Four posts guide a sprung platform, stop it at the top, and hold down a tray that is pressed over them by hand. Heights are from the face of the post's seat.

- Seat: M8 brass insert, 12.7 mm deep, in a plastic base.
- Platform: 12 mm thick, hole 10.8 mm. Its top stops at 23 mm and can be pushed down 11 mm. Its spring lifts with 10 to 20 N.
- The post goes in from above, after the platform.
- Tray: bore 13.3 mm at its narrowest, lowered from above.
- Locking bar on the tray: 2.5 mm thick, sprung sideways with 7 N. Locked, its edge stands 4.15 mm from the post's axis; it can yield 3.5 mm. Its top must be held at 38.8 mm against 20 N upward at the worst post.
- Ceiling at 58 mm.
- Splashed with buffer containing methanol, wiped with ethanol.
- 8,000 a year.

This post is round about one axis, so it is turned from acetal rod, which slides well and stands the buffer.

A 10 mm shank leaves 0.4 mm all round in the platform's hole. Above it a 12.7 mm collar forms the stop at 23 mm. The collar can't pass the hole, which suits a post fitted last.

The top is a cone from 12.7 to 2 mm over 8 mm. It finds the tray's bore and wedges the bar aside. Below the head, a 7.5 mm neck lets the bar spring in, and the head's flat underside at 38.8 mm holds it. The neck is 5.3 mm high, room for the bar and for the turning tool. 

The weakest section, the rounded 6.4 mm relief at the thread, sees about 13 MPa from 7 N at the head. A 3 mm cross hole at 19 mm takes a tightening bar; it is reached by holding the platform down.

The part in FreeCAD (millimetres):

```python
"""Guide post. With the platform held down, a bar through the cross hole tightens it."""

import math

import FreeCAD as App
import Part
from FreeCAD import Vector

PLATFORM_Z = 45.5
PLATFORM_T = 12
TRAVEL = 11
POST_D = 12.7
TIP_D = 2
NECK_D = 7.5
COLLAR_Z, NECK_Z, HEAD_Z, POINT_Z, TIP_Z, POST_EDGE = 52, 56, 61.3, 69, 77, 0.4
SHANK_D = 10
THREAD_D = 8
THREAD_L = 12
RELIEF_D = 6.4
RELIEF_L = 2.5
RELIEF_R = 0.8
TOMMY_D = 3
TOMMY_Z = 41.5
UNDER_Z = PLATFORM_Z - PLATFORM_T
STOP_Z = UNDER_Z - TRAVEL


def profile(corners):
    """Face in the XZ plane from corners given as x, z and corner radius."""
    points = [Vector(x, 0, z) for x, z, radius in corners]
    edges = []
    first = last = points[0]
    for i in range(1, len(points)):
        p, radius = points[i], corners[i][2]
        start = end = p
        if radius:
            a = (points[i - 1] - p).normalize()
            b = (points[i + 1] - p).normalize()
            half = a.getAngle(b) / 2
            tangent = radius / math.tan(half)
            start, end = p + a * tangent, p + b * tangent
            middle = p + (a + b).normalize() * (radius / math.sin(half) - radius)
        # an arc may end right at the next corner
        if last.distanceToPoint(start) > 1e-6:
            edges.append(Part.LineSegment(last, start).toShape())
        if radius:
            edges.append(Part.Arc(start, middle, end).toShape())
        last = end
    edges.append(Part.LineSegment(last, first).toShape())
    return Part.Face(Part.Wire(edges))


def post_section():
    """Half the post's section, as radius and height above its shoulder: point, head, neck, collar, shank, thread."""
    r, e = POST_D / 2, POST_EDGE
    shown = [(0, TIP_Z, 0), (TIP_D / 2, TIP_Z, 1.5), (r, POINT_Z, 4), (r, HEAD_Z + e, 0), (r - e, HEAD_Z, 0),
             (NECK_D / 2, HEAD_Z, 0), (NECK_D / 2, NECK_Z, 0), (r, COLLAR_Z, 4), (r, PLATFORM_Z + e, 0),
             (r - e, PLATFORM_Z, 0), (SHANK_D / 2, PLATFORM_Z, 0), (SHANK_D / 2, STOP_Z, 0)]
    relief = [(RELIEF_D / 2, 0, RELIEF_R), (RELIEF_D / 2, -RELIEF_L, RELIEF_R)]
    thread = [(THREAD_D / 2, -RELIEF_L, 0), (THREAD_D / 2, RELIEF_R - THREAD_L, 0),
              (RELIEF_D / 2, -THREAD_L, 0), (0, -THREAD_L, 0)]
    return profile([(x, z - STOP_Z, radius) for x, z, radius in shown] + relief + thread)


post = post_section().revolve(Vector(0, 0, 0), Vector(0, 0, 1), 360)
tommy_hole = Part.makeCylinder(TOMMY_D / 2, POST_D, Vector(0, -POST_D / 2, TOMMY_Z - STOP_Z), Vector(0, 1, 0))

result = post.cut(tommy_hole)
Part.show(result)
```
